Sewers turn this piece with two fingers, at 0.15 to 0.25 N m, to lock or free the sliding bar of a zipper foot. It seats on a washer with a 3.2 mm bore; measure forward and back from the washer's rear face. An M3 thread in the foot's bracket runs from 1.9 to 4.1 mm forward. Behind the washer sits a spring, 8 mm outside, of 0.8 mm wire, 11.7 mm free and 2.4 N/mm, which this piece must guide and compress. The spring should still press with about 5 N half a turn after loosening, and be spent when the thread lets go. A leg stands 6.2 mm from the axis and reaches 9.2 mm back, in the way of fingers. Nothing may reach more than 17 mm back. Yearly need is 200,000, for indoor use with damp hands.

Two lengths settle this screw. The leg hinders fingers up to 9.2 mm back, so the head starts at 9.3 mm. The spring then works at 9.3 mm when tight and 9.55 mm half a turn later, where it gives 2.15 × 2.4 = 5.2 N.

- **Thread:** M3, 4.3 mm long, so the tip passes the bracket by 0.2 mm. It lets go after 2.4 mm, just as the spring reaches its free 11.7 mm.
- **Shoulder:** 6 mm, which guides the spring's 6.4 mm bore and bears on the washer.
- **Head:** 11 mm across and 4 mm thick, with a fine straight knurl of 84 teeth for grip. The flat inside its bevel is 9.4 mm across and seats the 8 mm spring. The head ends 13.3 mm back.
- **Making:** cold headed from C10C steel, with thread and knurl rolled, then nickel plated. Turning from 11 mm bar would cut away about 60 % of the metal.

The part in FreeCAD (millimetres):

```python
"""Thumb screw."""

import FreeCAD as App
import Part
from FreeCAD import Vector

web_t = 1.5
thread_d = 3
bar_t = 1.8
head_d, head_h, head_chamfer, head_bevel = 11, 4, 0.4, 0.8
knurl_teeth, knurl_depth = 84, 0.15
shoulder_d, shoulder_l, neck_chamfer = 6, 9.3, 0.2
washer_t = 0.8
tip_proud, tip_chamfer = 0.2, 0.3
thread_l = washer_t + bar_t + web_t + tip_proud


def head_profile():
    """Half the section (r, z) of the thumb screw's shoulder and head."""
    s, h, top = shoulder_d / 2, head_d / 2, shoulder_l + head_h
    return [(s - neck_chamfer, 0), (s, neck_chamfer), (s, shoulder_l - neck_chamfer), (s + neck_chamfer, shoulder_l), (h - head_bevel, shoulder_l),
            (h, shoulder_l + head_bevel), (h, top - head_chamfer), (h - head_chamfer, top), (0, top)]


r = thread_d / 2
profile = [(0, -thread_l), (r - tip_chamfer, -thread_l), (r, tip_chamfer - thread_l), (r, 0), *head_profile(), (0, -thread_l)]
section = Part.Face(Part.makePolygon([Vector(x, 0, z) for x, z in profile]))
screw = section.revolve(Vector(0, 0, 0), Vector(0, 0, 1), 360)

h = head_d / 2
groove = Part.Face(Part.makePolygon([
    Vector(h + knurl_depth, 0, shoulder_l),
    Vector(h, knurl_depth, shoulder_l),
    Vector(h - knurl_depth, 0, shoulder_l),
    Vector(h, -knurl_depth, shoulder_l),
    Vector(h + knurl_depth, 0, shoulder_l),
])).extrude(Vector(0, 0, head_h))
knurl = [groove.rotated(Vector(0, 0, 0), Vector(0, 0, 1), i * 360 / knurl_teeth) for i in range(knurl_teeth)]

result = screw.cut(knurl)
Part.show(result)
```
